One slide of a take-out robot tows a small drag chain that runs beside it. The two need a link. Datum: the slide plate's left edge and top face, with y measured along the direction of travel from the axis of the arm's moving stage.

- Slide plate: aluminium, 15 mm thick, its rear edge at y = 78. M5 threads are possible.
- The chain is 40 mm wide. Its end link, 40 mm long, lies from y = 24 to 64 with its top level with the slide plate's top, and its centre line 52.5 mm outside the plate's edge. Two M5 holes lie on that line at y = 34 and 54.
- A switch 8 mm in diameter rises through the slide plate 8 mm inside the edge, at y = 10.
- Chain load: about 50 N in any direction, jolts included.
- One per robot, 300 a year.

The end link's top and the slide plate's top are level, so a flat strip laid over both joins them without a bend. It measures 89.5 x 40 mm and covers the whole end link. Two M5 screws hold it to the slide, 8 mm inside the edge and 26 mm apart, and two more take the chain. Starting at y = 24, it passes 10 mm clear of the switch.

With 50 N at 60.5 mm from the slide's screws, a strip 4 mm thick sees 3 Nm. Across the two screw holes its section modulus is 77 mm³, which gives about 40 MPa, and it sags by less than 0.1 mm. S235 carries that easily.

Laser cutting makes the outline and all four clearance holes in one pass. Powder coating finishes it.

The model, in CadQuery:

```python
"""Tow plate. Takes the moving end of the runner slide's chain.

The origin lies on the stage's axis, at the slide plate's underside: the plate's left edge is at x = -153 and its top face at z = 15.
"""

import cadquery as cq


def pair(pitch, centre=0):
    return centre - pitch / 2, centre + pitch / 2


CLEARANCE = {3: 3.4, 4: 4.5, 5: 5.5, 6: 6.6, 8: 9, 10: 11, 12: 13.5, 16: 17.5}
CHAIN_END = 40
CHAIN_SCREWS = pair(20, 20)
PLATE_T = 15
SLIDE_X = (-153, 154)
SHELF_T = 4
RUNNER_CHAIN_X, RUNNER_CHAIN_END = -205.5, 24
RUNNER_CHAIN_WIDTH = 40
TOW_PLATE_SCREWS = [(SLIDE_X[0] + 8, y) for y in pair(26, RUNNER_CHAIN_END + CHAIN_END / 2)]

left = RUNNER_CHAIN_X - RUNNER_CHAIN_WIDTH / 2
right = SLIDE_X[0] + 17

plate = (
    cq.Workplane("XY", origin=(left, RUNNER_CHAIN_END, PLATE_T))
    .box(right - left, CHAIN_END, SHELF_T, centered=False)
    .edges("|Z")
    .fillet(3)
    .faces(">Z")
    .workplane(origin=(0, 0, 0))
    .pushPoints(TOW_PLATE_SCREWS + [(RUNNER_CHAIN_X, RUNNER_CHAIN_END + y) for y in CHAIN_SCREWS])
    .hole(CLEARANCE[5])
)

result = plate
```
